We need the bottom plate of a small motor stand, 25 a year. It ties four posts together and bolts to a deck. Datum: centre of the top face, x right, y back.

- Posts stand on top at (±54, ±54). Each is 12.7 mm across, with an M5 thread up its axis.
- Deck screws, M5, come from below at (±38.1, ±38.1) and reach 7 mm in. Nothing may come through on top.
- A gearmotor may be fitted from above: round face 50.8 mm across, centred at (0, 7.6); two 10-32 screws from below at (±19.05, 7.6); its shaft passes down at (0, 0) and needs at least 9 mm clear.
- Off the deck, the stand rests on this plate's underside on a bench.

The stand above weighs 1.6 kg and pulls sideways with 23 N, 184 mm up, turning at up to 5,331 rpm. Room: 140 x 140 mm. Mass: 0.7 kg at most.

A steel plate of this size would weigh 1.5 kg, so I use 6061-T6 flat bar, 127 x 127 x 12.7 mm, at about 0.51 kg. It is milled from above for the gearmotor's seat and through holes, then from below for countersinks and threads.

The thickness comes from the deck threads. They are tapped 8.5 mm and drilled 10 mm, and the drill's point still leaves 1.4 mm of metal above. The post screws are countersunk from below, 0.3 mm deeper than their heads need, so the plate rests on its own face. It only rests there: 23 N at 197 mm above the bench tips with 4.5 N m, and the weight of 2.1 kg holds with 1.3 N m at the plate's edge. Loose, the stand would rock and wander, so the motor may run only with the plate bolted to the deck. Nothing else on the stand tells the user this, so I have the top face laser-marked in front of the seat, in 4 mm letters: BOLT DOWN BEFORE RUNNING.

The seat is 51.2 mm across, 0.2 mm clear of the gearmotor all round, and 5.1 mm deep. Inside it is a second step, 28.6 mm across and 8.3 mm down from the top. The two 5.3 mm holes clear 10-32 screws, and a 9.6 mm hole on the plate's centre passes the shaft. With plain holes, a 10-32 cap screw's head would stand out 4.8 mm below and keep the plate off its deck. So each screw hole has an 82° countersink from below, 11 mm across, for a flat-head screw, whose head lies 0.3 mm deep. The countersink takes 3.3 mm of the 7.6 mm under the seat.

The part in build123d (millimetres):

```python
"""Base plate. The origin is the centre of the underside; the top face, the brief's datum, is at z = 12.7."""

import math
from build123d import *

PLATE_W = 127.0
PLATE_T = 12.7
PLATE_CORNER_R = 1.0
EDGE_BREAK, DEBURR = 0.4, 0.2
POST_PITCH = 108.0
DRILL_POINT = 118
M5, M5_PITCH, M5_CLEAR = 5.0, 0.8, 5.5
M5_HEAD_D = 11.2
FOOT_SINK = 0.3  # the lower heads lie this deep, so that the base stands on its own face
FIXING_PITCH, FIXING_TAP_DEPTH, FIXING_DRILL_DEPTH = 76.2, 8.5, 10.0
SEAT_OFFSET = 7.6
SEAT_D, SEAT_DEPTH = 51.2, 5.1
SEAT_STEP_D, SEAT_STEP_DEPTH = 28.6, 8.3
SEAT_HOLE_D, SEAT_HOLE_PITCH = 5.3, 38.1  # clears a 10-32 screw, or an M5 by ISO 273 fine
SEAT_SINK_D, SEAT_SINK_ANGLE = 11.0, 82  # for 10-32 flat heads, 10.4 across, which lie 0.3 deep
SEAT_SHAFT_HOLE_D = 9.6
LEAD_IN = 0.3
POSTS = [(x * POST_PITCH / 2, y * POST_PITCH / 2) for x, y in ((-1, -1), (1, -1), (1, 1), (-1, 1))]
SEAT_HOLES = [(side * SEAT_HOLE_PITCH / 2, SEAT_OFFSET) for side in (-1, 1)]
FIXING_HOLES = [(p.position.X, p.position.Y) for p in GridLocations(FIXING_PITCH, FIXING_PITCH, 2, 2)]
DOWN = (Align.CENTER, Align.CENTER, Align.MAX)


def drill_tip(d):
    """Height of a twist drill's point."""
    return d / 2 / math.tan(math.radians(DRILL_POINT / 2))


def rims(part, d, *heights):
    """The round edges of diameter d at those heights."""
    return [e for e in part.edges().filter_by(GeomType.CIRCLE)
            if abs(e.radius - d / 2) < 1e-3 and any(abs(e.arc_center.Z - z) < 1e-3 for z in heights)]


def plate_blank():
    """The square that the plate is cut from."""
    with BuildPart(mode=Mode.PRIVATE) as blank:
        with BuildSketch():
            RectangleRounded(PLATE_W, PLATE_W, PLATE_CORNER_R)
        extrude(amount=PLATE_T)
        chamfer(blank.edges().filter_by(Plane.XY), EDGE_BREAK)
    return blank.part


core_d = M5 - M5_PITCH
with BuildPart() as plate:
    add(plate_blank())
    with Locations((0, SEAT_OFFSET, PLATE_T)):
        Hole(SEAT_D / 2, SEAT_DEPTH)
        Hole(SEAT_STEP_D / 2, SEAT_STEP_DEPTH)
    with Locations(Rot(0, 180, 0)), Locations(*SEAT_HOLES):  # countersunk from below; turned about y, which keeps the seat's offset
        CounterSinkHole(SEAT_HOLE_D / 2, SEAT_SINK_D / 2, counter_sink_angle=SEAT_SINK_ANGLE)
    Hole(SEAT_SHAFT_HOLE_D / 2)
    with Locations(Rot(180, 0, 0)), Locations(*POSTS):  # countersunk from below
        CounterSinkHole(M5_CLEAR / 2, M5_HEAD_D / 2 + FOOT_SINK, counter_sink_angle=90)
    with Locations(Rot(180, 0, 0)), Locations(*FIXING_HOLES):
        CounterSinkHole(M5 / 2, M5 / 2 + LEAD_IN, FIXING_TAP_DEPTH, 90)
        Hole(core_d / 2, FIXING_DRILL_DEPTH)
        with Locations((0, 0, -FIXING_DRILL_DEPTH)):
            Cone(0, core_d / 2, drill_tip(core_d), align=DOWN, mode=Mode.SUBTRACT)
    chamfer(rims(plate, SEAT_D, PLATE_T) + rims(plate, SEAT_STEP_D, PLATE_T - SEAT_DEPTH) + rims(plate, M5_CLEAR, PLATE_T), DEBURR)

# The top face is laser-marked in front of the seat, in 4 mm letters: BOLT DOWN BEFORE RUNNING
result = plate.part
```
